Six posts hold the roof of a small quadcopter above its deck. Taking the deck's upper face as zero, the roof's underside is at 23 mm. A plastic tray 3 mm thick lies directly under the roof, with a 3.4 mm hole at each post; it must rest on the post without being squeezed by the roof screw. M2 screws enter up to 4.5 mm from both ends. Plastic sleeves with 3.96 mm bores, and one with 3.98 mm, are pushed on from above and must grip. The worst load comes from a hand on the tail: 30 N at 31.5 mm behind the two rear posts, which share it. Make 1,800 a year, as light as is sensible.

A round post with threads at both ends is bar work, so I turn it from 4 mm 6061-T6. That diameter gives the sleeves 0.04 mm of interference, and the one with the 3.98 mm bore 0.02 mm. The surface is knurled for grip and then sized over the crests, so that every sleeve meets the same diameter.

The body stops at 19.8 mm, and a 3.3 mm neck goes on to 23 mm. The tray sits on the shoulder, and the roof screw clamps the roof to the neck's end. Were the neck only as long as the tray is thick, a tray printed 0.1 mm too thick would be squeezed after all. So the neck is 3.2 mm long, which leaves the tray 0.2 mm of play. The tray's nose also rests on two steps of the camera cage, at 20 mm. I ask the cage's designer to lower them by 0.2 mm, so that the tray lies level and has the same play there.

Each rear post sees at most 15 N x 31.5 mm = 470 N mm. Even if the neck took all of it, round its M2 thread, the stress would be about 155 MPa, which 6061-T6 bears. The screwed joints at its ends are to be tested.

The threads are 6.5 mm deep, 2 mm more than the longest screw needs. A 1.6 mm bore runs right through, which saves mass and lets the tapping chips out.

The model, in FreeCAD:

```python
"""Standoff. Tapped M2 at both ends. It is knurled over its length and then sized; the knurl is drawn smooth"""

import FreeCAD as App
import Part
from FreeCAD import Vector

STANDOFF_L = 20
CARRIER_T = 3
CARRIER_PLAY = 0.2  # the neck is longer than the tray is thick, so that the roof screw can't squeeze it
M2 = 2
M2_CORE = 1.6
STANDOFF_D, STANDOFF_THREAD, STANDOFF_EDGE = 4, 6.5, 0.2
NECK_D = 3.3


def lathe(points):
    """The half section (radius, height) of a round piece."""
    corners = [Vector(x, 0, z) for x, z in points]
    return Part.Face(Part.makePolygon(corners + corners[:1]))


r, neck, edge, top = STANDOFF_D / 2, NECK_D / 2, STANDOFF_EDGE, STANDOFF_L + CARRIER_T
shoulder = STANDOFF_L - CARRIER_PLAY
section = lathe([(0, 0), (r - edge, 0), (r, edge), (r, shoulder), (neck, shoulder), (neck, top - 2 * edge), (neck - edge / 2, top), (0, top)])
standoff = section.revolve(Vector(0, 0, 0), Vector(0, 0, 1), 360)
standoff = standoff.cut(Part.makeCylinder(M2_CORE / 2, top))
for z in (0, top - STANDOFF_THREAD):
    standoff = standoff.cut(Part.makeCylinder(M2 / 2, STANDOFF_THREAD, Vector(0, 0, z)))

result = standoff
Part.show(result)
```
